Two 25 mm aluminium tubes cross under a shower seat at 84°, and this part separates them. Seen from above, the upper tube is turned 84° anticlockwise from the lower. From the point midway between them, on the screw's axis, the tubes' axes lie 13.5 mm above and below, which leaves 2 mm between the tubes, and both are straight for 24 mm each way. A rivet nut's flange, 13 mm across and 1.5 mm thick, sits against the upper tube, and an M6 screw through the middle clamps everything with about 1,250 N. The part must keep the tubes from closing like scissors and from rubbing, in soapy water; 60,000 a year.

The clamp should press on the tubes, not on the nut's flange, so the part is a ring. Its 13.6 mm hole clears the flange by 0.3 mm all round, and the 2 mm gap is deeper than the flange is thick.

The outside is 21 mm, which stays on the straight part of both tubes. The ring's plan area is π/4 x (21² − 13.6²) = 201 mm², but each tube misses the flat tips of its horns, more than 9.2 mm from its axis, and bears on about 180 mm². So 1,250 N gives 7 MPa, low for PA6-GF30.

Each face is hollowed to a tube's 12.5 mm radius, the two hollows turned 84° to each other. The ring is 10 mm high, so its horns reach 4 mm past each tube's crown and resist scissoring. It is injection moulded, parted at mid-height, with 2% draft both ways.

The model, in CadQuery:

```python
"""Cross saddle. A ring round the rivet nut's head, hollowed for one tube above and one below."""

import cadquery as cq

TUBE_D = 25
DIAGONAL = 42
SADDLE_D, SADDLE_HOLE, SADDLE_H, SADDLE_WEB = 21, 13.6, 10, 2  # between the crossed tubes
DRAFT = 1 / 100

r, bore, taper = SADDLE_D / 2, SADDLE_HOLE / 2, SADDLE_H * DRAFT
saddle = (
    cq.Workplane("XZ")
    .polyline([
        (bore, 0),
        (bore + taper, SADDLE_H / 2),
        (r - taper, SADDLE_H / 2),
        (r, 0),
        (r - taper, -SADDLE_H / 2),
        (bore + taper, -SADDLE_H / 2),
    ])
    .close()
    .revolve(360, (0, 0), (0, 1))
)
for side in (1, -1):
    tube = (
        cq.Workplane("YZ", origin=(0, 0, side * (SADDLE_WEB + TUBE_D) / 2))
        .circle(TUBE_D / 2)
        .extrude(SADDLE_D, both=True)
        .rotate((0, 0, 0), (0, 0, 1), side * DIAGONAL)
    )
    saddle = saddle.cut(tube)

result = saddle
```
